The motor pod of a small electric outboard works about 100 mm under water, fresh or salt, and this part closes its front end, but must come off for service. From the pod's end face, the pod is 62 mm outside, with a mouth of 58.8 mm that is 5.6 deep and then narrows by a 20 degree cone to a 57 mm bore; three M3 × 10 screws, evenly spaced, come in radially through its 1.6 mm wall at 3.5 mm. A 4 mm lead enters on the axis by a gland with an M12 × 1.5 thread 7 mm long and bends aside to the motor's tags, which begin 15 mm inside the face; one lid is needed a year.

It is a round plug with a sealing groove, so I turn it, from acetal: the material cuts cleanly, holds threads and can't corrode against the pod.

The seal is a 54 × 2 O-ring on the spigot, 10 mm in, where the bore is down to 57 mm. The groove's root is 54 mm, which leaves 1.5 mm for the 2 mm ring, a squeeze of 25%. The ring passes the screw holes untouched in the wider mouth, and the cone leads it in. A step of 58.64 mm fills the mouth, and the spigot ends at 13 mm, short of the tags.

A plate 4 mm thick covers the pod's end. The M12 thread is 8 mm long, and behind it a room 30 across and 9 deep lets the lead bend. The three screw holes are blind, stop 4 mm outside that room and lie on the wet side of the ring, so water that enters them gets no further.

The part in OpenSCAD (millimetres):

```openscad
// Pod lid.

$fn = 180;

eps = 0.01;

PITCH = 0.5;  // of the M3 thread
POD_D = 62;
POD_BORE = 57;
POD_LID_T = 4;
POD_SPIGOT = 13;
POD_LID_ROOM = [30, 9];  // diameter, depth
POD_SCREW_AT = 3.5;
POD_RING_AT = 10;
POD_RING = [54, 2, 2.65];  // groove floor diameter, radial size, width
POD_MOUTH = [58.8, 5.6];  // diameter, depth

POD_LID_WAYS = [30, 150, 270];
POD_SPIGOT_R = POD_BORE / 2 - 0.08;
POD_STEP_R = POD_MOUTH[0] / 2 - 0.08;
POD_GROOVE_R = POD_RING[0] / 2;
POD_LID_OUTSIDE = [
    [POD_D / 2 - 2, -POD_LID_T],
    [POD_D / 2, 2 - POD_LID_T],
    [POD_D / 2, 0],
    [POD_STEP_R, 0],
    [POD_STEP_R, POD_MOUTH[1]],
    [POD_SPIGOT_R, POD_MOUTH[1] + POD_STEP_R - POD_SPIGOT_R],
    [POD_SPIGOT_R, POD_SPIGOT - 0.5],
    [POD_SPIGOT_R - 0.5, POD_SPIGOT]
];

// A tapped hole along z for a screw that goes in so deep; the core runs on under the thread.
module blind(d, screw) {
    translate([0, 0, -eps]) {
        cylinder(d = d, h = screw + 1.6 * PITCH + eps);
        cylinder(d = d - PITCH, h = screw + 3.2 * PITCH + eps);
    }
}

// Half the section of the lid, with the ring groove.
module half_section() {
    difference() {
        polygon(concat([[0, -POD_LID_T]], POD_LID_OUTSIDE, [[0, POD_SPIGOT]]));
        translate([POD_GROOVE_R, POD_RING_AT - POD_RING[2] / 2])
            square([POD_RING[1], POD_RING[2]]);
    }
}

module lid() {
    difference() {
        rotate_extrude() half_section();

        // room inside the spigot
        translate([0, 0, POD_SPIGOT - POD_LID_ROOM[1]])
            cylinder(d = POD_LID_ROOM[0], h = POD_LID_ROOM[1] + eps);

        // M12 hole tapped right through
        translate([0, 0, -POD_LID_T - eps])
            cylinder(d = 12, h = POD_LID_T + POD_SPIGOT - POD_LID_ROOM[1] + 2 * eps);

        // M3 holes in from the side
        for (a = POD_LID_WAYS)
            rotate([0, 0, a])
                translate([POD_STEP_R, 0, POD_SCREW_AT])
                    rotate([0, -90, 0])
                        blind(3, 8.5);
    }
}

lid();
```
